At the head of an outdoor 35 kV bushing, a seal is needed between the porcelain and a brass cap, while air and oil must still rise along the stem to a bleed screw in the cap. On the stem's axis, the porcelain ends in a flat 55 mm across, both it and the cap have a 15 mm hole, the stem is 12.7 mm thick, and the two faces should end up 4 mm apart. One M12 nut presses this joint in series with another rubber ring, 30 mm outside, 12.7 mm inside and 5 mm thick, that must be squeezed by the same fifth; the oil reaches 90 °C and 35 kPa, and 450 seals are used yearly.

One nut loads two rubber rings in series, so both feel the same force. They squeeze alike if their faces and thicknesses match. This ring is 32 mm outside and 17 mm inside, or 577 mm², against 580 mm² for the other. It is also 5 mm thick, so a 4 mm gap squeezes it by a fifth.

The bore has to leave a way for air and oil. Squeezed to 4 mm, the 7.5 mm wide band spreads to about 9.4 mm, and the bore closes to about 15 mm. That is level with the holes in porcelain and cap, and leaves more than 1 mm round the 12.7 mm stem. A ring that fitted the stem closely would shut the bleed path.

It is die-cut from nitrile sheet, which withstands mineral oil.

CAD program (OpenSCAD, mm):

```openscad
// Cap gasket. Air and oil pass between it and the stem

$fn = 96;

SQUEEZE = 1;
STEM_SEAL = 4;
CAP_GASKET_D = 32;
CAP_GASKET_BORE = 17;

eps = 0.01;

// As cut: the faces that close on the gap squeeze it by a fifth.
module gasket(gap, bore, size) {
    thick = gap + SQUEEZE;
    translate([0, 0, -SQUEEZE / 2])
        difference() {
            cylinder(h = thick, d = size);
            translate([0, 0, -eps])
                cylinder(h = thick + 2 * eps, d = bore);
        }
}

gasket(STEM_SEAL, CAP_GASKET_BORE, CAP_GASKET_D);
```
